The fixed foot of a massage robot arm, housing its first joint drive. Heights are from the stand, in mm.
- Stand: flat, 320 across. Four M10 screws on a 230 circle at 45°, entering 18; two 6 mm pins on it at 0° and 180°.
- Drive: 117 body, seated at 124 and hanging 97 below, plus wiring; 137 flange, 16 high; eight M5 on a 127 circle, at 15° and 75° in each quarter, entering 9.
- Turning link: underside at 144, hollow inside 139. Its twelve M5 screws (8.5 heads, 150 circle) are driven from below with the drive fitted. Its foam seal, 161 to 166 across, needs a fixed face at 143.
- Rear socket plate: 64 across, centred at 62, inner face 116 from the axis; four M3 on a 54 circle.
- Floor plate: 208 across, 2 thick, six M3 on a 199 circle, clear of the stand.
- Peaks: 320 N m tilting, 320 N m twisting.
- Indoors, oil and wipes, IP54. 200 a year.

This is a hollow shell with three machined faces, so I sand cast it in A356 over a core; 200 a year pays for a pattern but not a die. The side narrows from 258 at the foot to 236 at 113 up, about 5.6° of draft. Walls are 6 mm, growing to 7.3 at the sloping shoulder under the deck.

The drive sits in a pocket 160 across and 19 deep, which takes its flange below the deck at 143; the screw heads stand 2 mm above it, inside the hollow link. The seat ring is 16 thick. Twelve 9 mm holes through it pass the link's screws and their driver, leaving 4.5 mm to the drive's threads.

The foot is a solid ring 13 high, with bosses 26 across and 30 high round the M10 threads. Tilting pulls two screws at 163 mm: 320 / (2 × 0.163) = 1 kN each, which is easy for M10.

The floor and socket openings each get a 1 mm step for a foam gasket. The socket's recess gives its plate a flat seat in the round wall. Paint closes the cast skin.

The model, in build123d:

```python
"""Base."""

import math
from collections import namedtuple
from types import SimpleNamespace
from build123d import *

AXES = range(1, 8)
RISE = dict(zip(AXES, (157.5, 202.5, 204.5, 215.5, 184.5, 215.5, 81)))  # from each link's origin to the next, arm upright
GAP = 1  # between two links
EDGE, LEAD_IN = 0.3, 0.5  # chamfers on turned pieces and on castings
RIM_BREAK = 0.4
PITCH = {2: 0.4, 2.5: 0.45, 3: 0.5, 4: 0.7, 5: 0.8, 6: 1, 10: 1.5}
COUNTERBORE = {2: 4.2, 2.5: 5, 3: 6, 4: 7.5, 5: 9}
ROLLER_W, ROLLER_H = 8, 8  # section of the slim crossed roller bearings
SHOULDER = 2.5  # against one ring of them
CLAMP_T = 2.5
SPRING_SEAT = 1
TUBE_BEARING_SUNK = 2
TUBE_STOP = 1
SKIRT_WALL = 2.5
SEAL_LAND = 1
MOTOR_SCREW_AT = (2.5, 4.4)
CORD_WIDTH = 1.4
BRAKE_PILOT = 1
RING_LIP = 0.6
READER_T = 0.9
AIR_GAP = 0.4


def drive_size(kin=None, **given):
    """One size of cartridge, with the diameters and levels that follow from its bought parts. kin: the size that it differs from only by its motor's length."""
    s = SimpleNamespace(**(vars(kin) if kin else {}) | given)
    s.kin, s.motor_name = kin or s, given.get("motor_name", s.name)
    s.roller_od, s.out_d, s.cup_room = s.roller_d + 2 * ROLLER_H, s.roller_d + 2 * SHOULDER, round(s.pitch_d) + 2
    s.out_pcd, s.sensor_hub = (s.cup_room + s.roller_d) / 2, s.boss_d + 4
    s.race = s.cup - ROLLER_W
    s.ledge, s.seat = s.race - SHOULDER - 1, s.race - SHOULDER - 3
    s.sensor_top = s.cup + s.sensor_t
    s.out = s.sensor_top + s.flange_t
    s.clamp_top = s.cup + CLAMP_T
    s.front = -s.spline_w
    s.heads = s.front - s.spline_screw[0] - EDGE
    s.groove = s.heads - SEAL_LAND - CORD_WIDTH * s.cord
    s.land = s.groove - SEAL_LAND
    s.skirt_d, s.skirt_end = s.land_d + 2 * SKIRT_WALL, s.land - sum(MOTOR_SCREW_AT)
    s.nose_end = s.front + 3
    s.wall = s.front - 2 - s.ball[2]
    s.stack_top = s.wall - 1 - s.winding
    s.stack_end = s.stack_top - s.stack
    s.back = s.stack_end - s.winding - 1
    s.rear_bearing = s.stack_end - 3 - s.ball[2]
    s.shield = s.rear_bearing - s.spring_h - SPRING_SEAT
    s.plate = s.shield - BRAKE_PILOT
    s.brake_end = s.shield - s.brake_len
    s.shaft_end = s.brake_end + 2.5
    s.steady = s.shaft_end + TUBE_BEARING_SUNK
    s.board = s.brake_end - s.board_gap
    s.magnets = s.board + READER_T + AIR_GAP
    s.tube_end, s.tube_top = s.magnets + RING_LIP, s.sensor_top - TUBE_STOP
    s.inner_land, s.outer_land = (round(s.ball[0] + f * (s.ball[1] - s.ball[0]), 1) for f in (0.28, 0.72))
    s.shield_pcd, s.wave_pcd = (s.stator_d + s.barrel_d) / 2, (s.ball[0] + s.shaft_bore) / 2
    return s


LARGE = drive_size(
    name="Large", axes=(1, 2), gear=32, spline_d=110, spline_w=14, spline_pcd=100, spline_screws=12, spline_screw=(5, 25), pitch_d=81.3,
    cup=24, boss_d=52, boss_bore=26, boss_t=7, boss_pcd=40, cup_screws=8, cup_screw=(5, 16), wave_web=4, wave_screw=(3, 10),
    roller_d=100, flange_d=137, body_d=117, mount_pcd=127, mount_screw=(5, 25), clamp_screw=(5, 10), seat_ring=16, gap_seal=146,
    sensor_t=8, spoke_w=10, spoke_hole=4, window_r=3, flange_t=10, out_screws=12, stack_screw=(4, 20), stack_sunk=5.5,
    link_screw=(5, 16), link_grip=8, web_hole=60, dowel=(5, 16), dowel_r=35,
    stator_d=85, stack=23, winding=5.5, gap_d=63, rotor_bore=51, rim=2.2, motor="2.4 N m, 2400 rpm, 16 A", barrel_d=98, stud=12,
    land_d=111, cord=1.5, motor_screw=(3, 8), sensor_board=(42, 16), bridge_w=48, bridge_screw=(2.5, 16),
    ball=(35, 47, 7), ball_name="6807", spring=(46.6, 39.2, 0.6), spring_turns=2, spring_h=2.2, spring_n=240, shaft_bore=19, tail_d=28, tail_flats=26, tube=(15, 13), tube_bearing=("6702", 21), core_d=2.6, slot_r=3.9, lead_turn=180,
    brake_d=72, brake_len=16, brake_bore=38, brake_pcd=66, brake_nm=3, brake_screw=(2.5, 20), board_screw=(2.5, 8), board_d=98, board_flat=(180, 45), board_gap=3, pin_r=38.5, pin=2, sleeve=3, phase_pitch=13,
    plugs={"power in": ("XT30", -2, 30), "power out": ("XT30", 0, -30), "bus in": ("GH lying", 9, 16), "bus out": ("GH", 26, 16), "sensor": ("SH", 13, 180)},
    grams=dict(spline=445, cup=178, wave=230, outer=85, inner=75, stator=460, rotor=191, brake=330, disc=30, ball=14, spring=4.6, ring=42, potting=33))
MEDIUM = drive_size(
    name="Medium", axes=(3, 4, 5), gear=25, spline_d=85, spline_w=10, spline_pcd=75, spline_screws=12, spline_screw=(4, 20), pitch_d=63.4,
    cup=22, boss_d=40, boss_bore=20, boss_t=4.5, boss_pcd=30, cup_screws=8, cup_screw=(4, 12), wave_web=4, wave_screw=(3, 10),
    roller_d=80, flange_d=112, body_d=93, mount_pcd=104, mount_screw=(4, 25), clamp_screw=(4, 10), seat_ring=15, gap_seal=123,
    sensor_t=7, spoke_w=8, spoke_hole=3, window_r=2.5, flange_t=9, out_screws=12, stack_screw=(3, 16), stack_sunk=6,
    link_screw=(4, 12), link_grip=6, web_hole=46, dowel=(4, 14), dowel_r=27.5,
    stator_d=70, stack=18, winding=5, gap_d=51, rotor_bore=40, rim=2, motor="1.25 N m, 2700 rpm, 9 A", barrel_d=82, stud=12,
    land_d=86, cord=1.5, motor_screw=(3, 8), sensor_board=(42, 16), bridge_w=41, bridge_screw=(2.5, 12),
    ball=(30, 42, 7), ball_name="6806", spring=(41.6, 35, 0.5), spring_turns=2, spring_h=2, spring_n=150, shaft_bore=17, tail_d=28, tail_flats=26, tube=(15, 13), tube_bearing=("6702", 21), core_d=2.6, slot_r=3.9, lead_turn=180,
    brake_d=58, brake_len=12, brake_bore=38, brake_pcd=52, brake_nm=1.35, brake_screw=(2.5, 16), board_screw=(2.5, 8), board_d=82, board_flat=(180, 37), board_gap=3, pin_r=31.2, pin=1.5, sleeve=2.5, phase_pitch=9.5,
    plugs={"power in": ("XT30", -5, 27.5), "power out": ("XT30", -5, -27.5), "bus in": ("GH lying", 8, 13.5), "bus out": ("GH", 22.5, 18), "sensor": ("SH", 11.5, 180), "wrist out": ("push-in", 31, -20)},
    grams=dict(spline=210, cup=84, wave=105, outer=65, inner=55, stator=271, rotor=112, brake=120, disc=20, ball=12, spring=3.2, ring=30, potting=18))
SMALL = drive_size(
    name="Small", axes=(7,), gear=17, spline_d=60, spline_w=6.5, spline_pcd=54, spline_screws=12, spline_screw=(3, 16), pitch_d=43.2,
    cup=21.5, boss_d=27.2, boss_bore=11, boss_t=3.5, boss_pcd=19, cup_screws=6, cup_screw=(3, 10), wave_web=3, wave_screw=(2, 8),
    roller_d=60, flange_d=88, body_d=72, mount_pcd=82, mount_screw=(2.5, 20), clamp_screw=(2.5, 8), seat_ring=8.5, gap_seal=95,
    sensor_t=6, spoke_w=5, spoke_hole=2, window_r=1.5, flange_t=6, out_screws=8, stack_screw=(2.5, 16), stack_sunk=3,
    link_screw=(3, 10), link_grip=4.7, web_hole=31.5, dowel=(3, 10), dowel_r=19,
    stator_d=50, stack=8, winding=4, gap_d=35, rotor_bore=26, rim=1.6, motor="0.25 N m, 3600 rpm, 2.5 A", barrel_d=59, stud=8,
    land_d=64, cord=1, motor_screw=(3, 6), sensor_board=(31, 11), bridge_w=None,
    ball=(20, 27, 4), ball_name="6704", spring=(26.6, 23, 0.4), spring_turns=1, spring_h=1.4, spring_n=40, shaft_bore=11, tail_d=19, tail_flats=17.6, tube=(10, 8.6), tube_bearing=("6700", 15), core_d=2, slot_r=2.5, lead_turn=108,
    brake_d=40, brake_len=10, brake_bore=26, brake_pcd=35, brake_nm=0.4, brake_screw=(2, 12), board_screw=(2, 6), board_d=60, board_flat=(270, 22.5), board_gap=4, pin_r=23.3, pin=1, sleeve=1.6, phase_pitch=9,
    plugs={"power in": ("push-in", 25.5, 90), "power out": ("push-in", 25.5, -22), "bus in": ("GH", 19.5, 52), "bus out": ("GH", 19, -62), "sensor": ("SH", 9.8, 140), "tool": ("SH", 25, 21)},
    grams=dict(spline=62, cup=30, wave=40, outer=48, inner=42, stator=83, rotor=32, brake=45, disc=7, ball=3, spring=0.4, ring=24, potting=7))
WRIST = drive_size(SMALL, motor_name="Wrist", axes=(6,), stack=14, motor="0.42 N m, 3600 rpm, 4.2 A", grams=SMALL.grams | dict(stator=128, rotor=48))  # A6 lifts the payload
SIZES = (LARGE, MEDIUM, SMALL, WRIST)
SIZE = {axis: s for s in SIZES for axis in s.axes}
MOUNT_TURNS = [15 + 30 * k for k in range(12) if k % 3 != 1]
CAST_R = 3  # where a wall meets an end block
NECK = {1: 148, 2: 148, 3: 126, 4: 126, 5: 96, 6: 96}  # where two heads meet
WRIST_PLANE, WRIST_RECESS, FLANGE_SPIGOT = 68, 13, 12.5  # A6's seam from the wrist centre; A6's and A7's seats
Roll = namedtuple("Roll", "count screw grip pcd lean spigot block")
ROLL = {1: Roll(12, (5, 20), 8, 150, 0, 120, 17)} | dict.fromkeys((3, 5), Roll(8, (4, 16), 7, 112, 30, 92, 13))
BAND_D = 136
GASKET_T = 1
BASE_FOOT_D, BASE_SHOULDER, BASE_BROW, BASE_DECK = 258, (236, 113), (217, 131), (188, 143)  # diameters and heights
BASE_WALL, BASE_RECESS, BASE_RECESS_D, BASE_RING = 6, 19, 160, (184, 13)
STAND_PCD, STAND_THREAD, STAND_BOSS, STAND_DOWEL = 230, (10, 18), (26, 30), (6, 8)
FLOOR_D, FLOOR_T, FLOOR_SUNK, FLOOR_PCD, FLOOR_SCREW = 208, 2, 4, 199, (3, 6)
PORT_AT, PORT_D, PORT_T, PORT_WALL, PORT_HOLE, PORT_PCD, PORT_SCREW = (0, 116, 62), 64, 3, 10, 40, 54, (3, 8)
GASKET_LAND = 4
FLANGE_D = 104
UP, DOWN, PLUS_Y, MINUS_Y = Rot(0, 0, 0), Rot(180, 0, 0), Rot(-90, 0, 0), Rot(90, 0, 0)
SEAT = {1: (0, Pos(0, 0, BASE_DECK[1] - BASE_RECESS) * Rot(0, 0, 90)), 2: (1, Pos(0, GAP / 2, RISE[2]) * MINUS_Y * Rot(0, 0, -90)), 3: (2, Pos(0, 0, RISE[3] - GAP / 2) * Rot(0, 0, -90)),
        4: (3, Pos(0, -GAP / 2, RISE[4]) * PLUS_Y * Rot(0, 0, 90)), 5: (4, Pos(0, 0, RISE[5] - GAP / 2) * Rot(0, 0, 90)),
        6: (6, Pos(0, WRIST_PLANE - GAP / 2 - WRIST_RECESS, 0) * PLUS_Y * Rot(0, 0, 180)), 7: (6, Pos(0, 0, RISE[7] - GAP + FLANGE_SPIGOT) * Rot(0, 0, -15))}
SUNK = {1: BASE_RECESS, 2: 0, 3: 0, 4: 0, 5: 0, 6: WRIST_RECESS, 7: -FLANGE_SPIGOT}  # of the seat under the link's end face
Bore = namedtuple("Bore", "kind d depth places")  # each place lies at the hole's mouth, with z out of the metal
HANG = (Align.CENTER, Align.CENTER, Align.MAX)
STAND = (Align.CENTER, Align.CENTER, Align.MIN)


def evenly(count, start=0):
    return [start + 360 * k / count for k in range(count)]


def circle_of(pcd, turns, z, way=UP):
    return [Rot(0, 0, turn) * Pos(pcd / 2, 0, z) * way for turn in turns]


def lifted(places, by):
    return [place * Pos(0, 0, by) for place in places]


def tapped(d, engaged, places):
    """A blind thread, one and a half pitches deeper than its screw goes."""
    return Bore("tap", d, round(engaged + 1.5 * PITCH[d] + 0.3, 1), places)


def notch(flank, depth, proud):
    """A V groove along y, as long as its flank is wide, with the cutter's cone at each end."""
    deep = depth + proud
    wide = deep / math.tan(math.asin(depth / flank))
    with BuildPart() as groove:
        with BuildSketch(Plane.XZ):
            Polygon((-wide, 0), (0, -deep), (wide, 0), align=None)
        extrude(amount=flank / 2, both=True)
        with GridLocations(0, flank, 1, 2):
            Cone(0, wide, deep, align=HANG)
    return groove.part


def drill(bores, proud=0):
    """Cuts holes in the part being built; proud reaches past a mouth that isn't flat."""
    for kind, d, depth, places in bores:
        with Locations(*lifted(places, proud)):
            if kind == "countersink":
                Cone(0.5, d / 2 + proud, d / 2 + proud - 0.5, align=HANG, mode=Mode.SUBTRACT)
            elif kind == "notch":
                add(notch(d, depth, proud), mode=Mode.SUBTRACT)
            else:
                Cylinder(d / 2, depth + proud, align=HANG, mode=Mode.SUBTRACT)
            if kind == "pin":
                Cylinder(d / 2 - 0.1, depth + proud + 0.6, align=HANG, mode=Mode.SUBTRACT)
            if kind == "tap":
                Cylinder((d - PITCH[d]) / 2, depth + proud + 2 * PITCH[d], align=HANG, mode=Mode.SUBTRACT)


def broken(points, size, outside=True):
    """A closed (r, z) outline with its outside (or inside) square corners chamfered; a very low step becomes all chamfer."""
    area = sum(a[0] * b[1] - b[0] * a[1] for a, b in zip(points, points[1:] + points[:1]))
    out = []
    for before, here, after in zip(points[-1:] + points, points, points[1:] + points[:1]):
        a, b = Vector(*before) - Vector(*here), Vector(*after) - Vector(*here)
        if here[0] > 0 and abs(a.normalized().dot(b.normalized())) < 0.3 and (b.cross(a).Z * area > 0) == outside:
            leg = min(a.length, b.length)
            cut = leg if leg < size + 0.45 else size
            out += [(here[0] + v.normalized().X * cut, here[1] + v.normalized().Y * cut) for v in (a, b)]
        else:
            out.append(here)
    return list(dict.fromkeys((round(r, 4), round(z, 4)) for r, z in out))


def steps(*corners):
    """An (r, z) outline of square steps from (diameter, z) pairs: each diameter runs from the z before it to its own."""
    return [point for (_, start), (d, end) in zip(corners[-1:] + corners, corners) for point in ((d / 2, start), (d / 2, end))]


def turn(points, mode=Mode.ADD):
    """Revolves an (r, z) outline about z in the part being built."""
    with BuildSketch(Plane.XZ) as outline:
        with BuildLine():
            Polyline(*points, close=True)
        make_face()
    revolve(outline.sketch, axis=Axis.Z, mode=mode)


End = namedtuple("End", "place bores block neck reach holes")
WHOLE = 200  # a block that fills the link's whole section


def seat_end(axis):
    """The end of the link that carries a cartridge's housing."""
    s, (link, seat), sunk = SIZE[axis], SEAT[axis], max(SUNK[axis], 0)
    d, length = s.mount_screw
    ring, wide = sunk + s.seat_ring, WHOLE if axis in (1, 3, 5, 6, 7) else NECK[link] + 2
    holes = [tapped(d, length - (s.clamp_top - s.seat), circle_of(s.mount_pcd, MOUNT_TURNS, -sunk))]
    cleared = s.skirt_end if axis == 7 else s.front  # A7's bore runs on past its drive's skirt
    bores = [(BASE_RECESS_D if axis == 1 else s.flange_d + 2, sunk)] * bool(sunk) + [(s.body_d, sunk + s.seat - cleared + 4)]
    if axis == 1:  # the way for link 1's screws and their driver
        holes.append(Bore("drill", COUNTERBORE[ROLL[1].screw[0]], s.seat_ring + 1, circle_of(ROLL[1].pcd, foot_turns(1), -sunk)))
    if axis == 7:
        return End(seat, bores, (wide, FLANGE_SPIGOT + 3), (s.flange_d, FLANGE_SPIGOT), FLANGE_D + 8, holes)
    return End(seat * Pos(0, 0, sunk), bores, (wide, ring), None, NECK[link] + 5 if axis % 2 == 0 else BASE_DECK[0] + 8 if axis == 1 else BAND_D + 8, holes)


def foot_turns(axis):
    return evenly(ROLL[axis].count, 180 / ROLL[axis].count)


def overrun(end):
    """How far the cut at an end runs on past its face."""
    return 45 if end.block[0] == WHOLE else 18


def end_cut(end):
    """What is machined away at an end."""
    outside = [(end.reach, -end.neck[1]), (end.neck[0], 0)] if end.neck else [(end.reach, 0)]
    with BuildPart() as cut:
        turn(broken(steps(*outside, *[(d, -depth) for d, depth in end.bores], (0, overrun(end))), LEAD_IN, outside=False))
    return cut.part.moved(end.place)


def placed_holes(end):
    return [bore._replace(places=[end.place * p for p in bore.places]) for bore in end.holes]


def end_rim(part, end):
    """Where an end's face meets the skin."""
    face = Plane(end.place)
    flats = [f for f in part.faces().filter_by(face) if abs(face.to_local_coords(f.center()).Z) < 0.001]
    return max(flats, key=lambda f: f.area).outer_wire()


PORT = Pos(PORT_AT) * PLUS_Y


def base_body(wall=0, top=0, bottom=0):
    """The base's outer body, or with wall the room inside it; top and bottom lengthen it."""
    (d1, z1), (d2, z2), (d3, z3) = BASE_SHOULDER, BASE_BROW, BASE_DECK
    lean, slope = (BASE_FOOT_D - d1) / 2 / z1, (d2 - d3) / 2 / (z3 - z2)
    with BuildPart() as body:
        with BuildSketch(Plane.XZ):
            with BuildLine():
                side = Line((BASE_FOOT_D / 2 - wall + lean * bottom, -bottom), (d1 / 2 - wall, z1 - wall / 3))
                brow = TangentArc(side @ 1, (d2 / 2 - 0.7 * wall, z2 - wall), tangent=side % 1)
                Polyline(brow @ 1, (d3 / 2 - 0.7 * wall - slope * top, z3 - wall + top), (0, z3 - wall + top), (0, -bottom), side @ 0)
            make_face()
        revolve(axis=Axis.Z)
    return body.part


def base_room():
    seat = seat_end(1)
    with BuildPart() as room:
        add(base_body(BASE_WALL))
        Cylinder(BASE_FOOT_D / 2, BASE_RING[1], align=STAND, mode=Mode.SUBTRACT)
        with Locations(seat.place):
            Cylinder(BASE_RECESS_D / 2 + BASE_WALL, seat.block[1], align=HANG, mode=Mode.SUBTRACT)
        rims = room.edges().filter_by(GeomType.CIRCLE).filter_by(lambda e: e.is_closed).group_by(Axis.Z)
        fillet([rims[0][0], rims[-1].sort_by(SortBy.RADIUS)[0]], CAST_R)
        with PolarLocations(STAND_PCD / 2, 4, 45):
            Cylinder(STAND_BOSS[0] / 2, STAND_BOSS[1], align=STAND, mode=Mode.SUBTRACT)
        with Locations(PORT * Pos(0, 0, -PORT_WALL)):
            Cylinder(PORT_D / 2 + 6, 20, align=STAND, mode=Mode.SUBTRACT)
    return room.part


def base_ends():
    floor = End(DOWN, [(FLOOR_D + 1, FLOOR_SUNK), (BASE_RING[0] + 2 * GASKET_LAND, FLOOR_SUNK + GASKET_T), (BASE_RING[0], BASE_RING[1] + 2)], (WHOLE, 0), None, BASE_FOOT_D + 8,
                [tapped(*STAND_THREAD, circle_of(STAND_PCD, evenly(4, 45), 0)), Bore("pin", *STAND_DOWEL, circle_of(STAND_PCD, (0, 180), 0)),
                 tapped(FLOOR_SCREW[0], FLOOR_SCREW[1] - FLOOR_T, circle_of(FLOOR_PCD, evenly(6), -FLOOR_SUNK))])
    port = End(PORT * Pos(0, 0, 14), [(PORT_D + 1, 14), (PORT_HOLE + 2 * GASKET_LAND, 14 + GASKET_T), (PORT_HOLE, 18 + PORT_WALL)], (WHOLE, 0), None, PORT_D + 8,
               [tapped(PORT_SCREW[0], PORT_SCREW[1] - PORT_T, circle_of(PORT_PCD, evenly(4, 45), -14))])
    return [floor, seat_end(1), port]


floor, seat, port = base_ends()
with BuildPart() as base:
    add(base_body())
    add(base_room(), mode=Mode.SUBTRACT)
    for end in (floor, seat, port):
        add(end_cut(end), mode=Mode.SUBTRACT)
        drill(placed_holes(end))
    chamfer(end_rim(base, floor).edges(), RIM_BREAK)
    recess = next(f for f in base.faces().filter_by(GeomType.CYLINDER) if math.isclose(2 * f.radius, port.bores[0][0]))
    chamfer(recess.edges().filter_by(GeomType.BSPLINE), RIM_BREAK)

result = base.part
```
